- First moving link of a finger that curls under culture medium and must float open again, so the link has to be lighter than the liquid it displaces.
- Datum: the rear hinge axis. The next hinge lies 10 mm ahead, parallel to it.
- Behind: a 3.8 mm tube whose two ears, 1.15 mm in radius, stand 1.7 mm apart. Its end is bevelled 24° on the palm side and 5° on the back. Stops wanted: 48° down, 10° up.
- Ahead: a link with a tongue 1.3 mm wide and 1.1 mm in radius, its end bevelled 30° and 3°. Stops wanted: 60° and 6°.
- Both pins: 0.815 mm shank, with a 1.03 mm head that starts 0.65 mm from the middle. The rear pin is fixed in this link; the front one turns in it.
- A 1 mm wide film tendon runs 1.2 mm below the hinges at up to 10 mN. A 0.3 mm threading tube must pass.
- 5 a year.

Buoyancy decides this link. It holds about 70 mm³ of resin, which sinks with some 13 mg. A sealed cell of 3.9 mm² × 6.6 mm holds 26 mm³ of air, so the link rises. Resin printing makes that closed cell in one piece. Liquid resin drains through a cone in the front wall, 1.6 mm at its mouth, which a plug then shuts. The plug passes between the front ears.

The tube is 3.8 mm outside with 0.6 mm walls. Below the cell's 0.4 mm floor a tunnel 0.4 mm high takes the tendon and the threading tube. The rear tongue has a flat at the same height, so the way stays open through the hinge.

The tongue is 1.3 mm wide, which brings the pin's head up against it, and its hole is reamed to 0.8 mm to grip the shank. The front ears are drilled 0.9 and 1.1 mm, so that pin turns. The ends repeat the neighbours' bevels, and each pair adds up to the stop wanted.

The part in CadQuery (millimetres):

```python
"""Index proximal phalanx."""

import math
import cadquery as cq

WALL = 0.6  # of the tube
DRILL_STOCK = 0.02  # drilled and reamed holes are printed so much smaller
FINGER_D = 3.8
BORE_D = FINGER_D - 2 * WALL
TONGUE_HOLE_D, FAR_EAR_D, NEAR_EAR_D = 0.8, 0.9, 1.1
EAR_R, TONGUE_R, KNUCKLE_R = 1.15, 1.1, 1.35  # of the ears, the tongue between them, and the room that they turn in
FORK_W, TONGUE_W = 1.7, 1.3
GUIDE_Z = -0.9
PARTITION = 0.4  # floor and end walls of an air cell, which the tube holds all round
CELL_Z = GUIDE_Z + PARTITION
MOUTH_D, MOUTH_NECK_D, MOUTH_Z = 1.6, 1.2, (CELL_Z + BORE_D / 2) / 2  # the cell drains through this cone, and is then plugged
BASE_STOP, MIDDLE_STOP = 48, 60  # the outer joints close first, which leaves the rest of the pull to the base joint
PAST_STRAIGHT = {"base": 10, "middle": 6}
BASE_END, MIDDLE_END = ((stop / 2, past / 2) for stop, past in zip((BASE_STOP, MIDDLE_STOP), PAST_STRAIGHT.values()))
LENGTH = 10  # joint to joint


def cross_pin(radius):
    """A cylinder along y, right through the finger."""
    return cq.Workplane("XZ").circle(radius).extrude(FINGER_D, both=True)


def bore_above(z, x0, x1):
    """The part of the bore above z, between two x."""
    r = BORE_D / 2
    w = math.sqrt(r**2 - z**2)
    return (
        cq.Workplane("YZ", origin=(x0, 0, 0))
        .moveTo(-w, z)
        .threePointArc((0, r), (w, z))
        .close()
        .extrude(x1 - x0)
    )


def tube(front, rear, front_end, rear_end, filled):
    """The bevels of two ends meet as the stops of their joint. Over the tendon's tunnel, the bore is filled that far from the rear."""
    r = FINGER_D / 2
    link = (
        cq.Workplane("YZ", origin=(front, 0, 0))
        .circle(r)
        .circle(BORE_D / 2)
        .extrude(rear - front)
        .union(bore_above(GUIDE_Z, rear - filled, rear))
    )
    for x, inward, end in ((front, 1, front_end), (rear, -1, rear_end)):
        for angle, z in zip(end, (-FINGER_D, FINGER_D)):
            bevel = (
                cq.Workplane("XZ")
                .polyline([(x, 0), (x, z), (x + inward * FINGER_D * math.tan(math.radians(angle)), z)])
                .close()
                .extrude(r, both=True)
            )
            link = link.cut(bevel)
    return link


def air_cell(front):
    return bore_above(CELL_Z, front, 0).cut(cross_pin(KNUCKLE_R + PARTITION))


def cell_mouth():
    """A cone through the cell's front wall, from x = 0 to +x."""
    cone = cq.Solid.makeCone(MOUTH_D / 2, MOUTH_NECK_D / 2, WALL, cq.Vector(0, 0, 0), cq.Vector(1, 0, 0))
    return cq.Workplane(obj=cone)


def fork():
    """Two ears that the hinge pin runs in."""
    return (
        cross_pin(EAR_R)
        .intersect(cq.Workplane("YZ").circle(FINGER_D / 2).extrude(FINGER_D / 2, both=True))
        .cut(cq.Workplane().box(FINGER_D, FORK_W, FINGER_D))
    )


def fork_holes():
    near = cq.Workplane("XZ").circle((NEAR_EAR_D - DRILL_STOCK) / 2).extrude(FINGER_D)
    far = cq.Workplane("XZ").circle((FAR_EAR_D - DRILL_STOCK) / 2).extrude(-FINGER_D)
    return near.union(far)


def tongue():
    """A slice of a ball, so that it clears the bore that it turns in and leads into the fork."""
    # The tunnel's roof runs on under it as a flat, so that the 0.3 threading capillary passes the straight finger
    piece = (
        cq.Workplane(origin=(0, 0, GUIDE_Z))
        .box(FINGER_D, TONGUE_W, FINGER_D, centered=(True, True, False))
    )
    root = KNUCKLE_R + PARTITION / 2
    neck = (
        cq.Workplane(origin=(-(root + WALL) / 2, 0, 0))
        .box(root - WALL, TONGUE_W, 2 * WALL)
    )
    return (
        cq.Workplane("XZ")
        .sphere(TONGUE_R)
        .intersect(piece)
        .union(neck)
        .cut(cross_pin((TONGUE_HOLE_D - DRILL_STOCK) / 2))
    )


def phalanx(length, rear_end, front_end):
    """It has a fork, and a plug shuts its cell."""
    filled = length - KNUCKLE_R
    return (
        tube(-length, 0, front_end, rear_end, filled)
        .cut(cross_pin(KNUCKLE_R))
        .union(tongue())
        .cut(air_cell(PARTITION - filled))
        .cut(cell_mouth().translate((KNUCKLE_R - length, 0, MOUTH_Z)))
        .union(fork().translate((-length, 0, 0)))
        .cut(fork_holes().translate((-length, 0, 0)))
    )


result = phalanx(LENGTH, BASE_END, MIDDLE_END)
```
